- Joins a planetary gearbox to a worm housing, in line with the worm. Datum: the housing's face, z outward on the worm's axis.
- Housing: bore 46.98, with M5 threads 14 deep at ±24.75 both ways. The outer ring of a taper bearing, 47 in diameter, has its back 8 below the face and needs support there.
- The bearing pushes outward with up to 12 kN.
- A 25 × 40 × 7 shaft seal must sit just outside the bearing and hold grease in.
- A coupling sleeve, 30 in diameter, turns between z = 2.2 and 56.2.
- Gearbox: pilot 50 × 3.5, M5 holes on the same square, 40 N m.
- 300 a year; dusty workshop.

One piece has to centre the gearbox, back the bearing and hold the seal, so both ends are milled on one block of 6061 aluminium, 62 mm square.

The inner end is a spigot, 46.92 in diameter and 8 long, which reaches the bearing's back. Bored to 40 for the seal, it still bears on about 270 mm² of the bearing's ring, between the chamfers of both, so 12 kN presses it with 44 MPa. The seal's bore is 9 deep and places the seal 2 mm clear of the bearing.

The length is 60 mm: the sleeve ends at 56.2 and the gearbox's pilot takes 3.5, which leaves 0.3. A 34 mm bore gives the sleeve 2 mm all round.

Four 5.5 mm holes run the full length. Long M5 screws then clamp gearbox and flange to the housing together, and each takes 3 kN of the bearing's thrust.

The model, in build123d:

```python
"""Motor flange."""

import itertools
from functools import cache
from build123d import *

X = Vector(1, 0, 0)
Z = Vector(0, 0, 1)
LOW, HIGH = (Align.CENTER, Align.CENTER, Align.MIN), (Align.CENTER, Align.CENTER, Align.MAX)
CUT = Mode.SUBTRACT


def pm(size, about=0):
    return (about - size, about + size)


def grid(*axes):
    """Every point that the given x, y (and z) values make."""
    return list(itertools.product(*(a if isinstance(a, (tuple, list, range)) else (a,) for a in axes)))


def seats(way, points):
    """A place at each point, with its z along way."""
    return [Location(Plane(p, x_dir=Z if abs(way.X) > 0.9 else X - way * way.X, z_dir=way)) for p in points]


CLEAR = {3: 3.4, 4: 4.5, 5: 5.5, 6: 6.6, 8: 9, 10: 11, 12: 13.5}
WORM_SEAT = 50
WORM_BEARING = (25, 47, 15)
DRUM_R = 73
FLANGE = 62
FLANGE_HOLES = 24.75
FLANGE_L = 60


def block(x, y, z, mode=Mode.ADD, r=0, about=Axis.Z):
    """A box between limits; r rounds the edges that run along about."""
    x, y, z = sorted(x), sorted(y), sorted(z)
    box = Solid.make_box(x[1] - x[0], y[1] - y[0], z[1] - z[0], Plane((x[0], y[0], z[0])))
    add(box.fillet(r, box.edges().filter_by(about)) if r else box, mode=mode)


def boss(d, length, way, points):
    with Locations(*seats(way, points)):
        Cylinder(d / 2, length, align=LOW)


def drill(d, depth, way, points, lead_in=0):
    """Holes whose mouths lie at the points and face way."""
    with Locations(*seats(way, points)):
        Cylinder(d / 2, depth, align=HIGH, mode=CUT)
        if lead_in:
            Cone(d / 2, d / 2 + lead_in, lead_in, align=HIGH, mode=CUT)


WORM_SPIGOT = DRUM_R - WORM_SEAT - WORM_BEARING[2]


@cache
def make_motor_flange():
    """Outward along z from the housing's face; its spigot backs one of the worm's bearings and holds the seal."""
    with BuildPart() as flange:
        block(pm(FLANGE / 2), pm(FLANGE / 2), (0, FLANGE_L), r=4)
        boss(WORM_BEARING[1] - 0.08, WORM_SPIGOT, -Z, [(0, 0, 0)])
        drill(34, FLANGE_L + WORM_SPIGOT, Z, [(0, 0, FLANGE_L)])
        drill(50, 4, Z, [(0, 0, FLANGE_L)], lead_in=0.5)
        drill(40, 9, -Z, [(0, 0, -WORM_SPIGOT)], lead_in=0.5)
        drill(CLEAR[5], FLANGE_L, Z, grid(pm(FLANGE_HOLES), pm(FLANGE_HOLES), FLANGE_L))
    return flange.part


result = make_motor_flange()
```
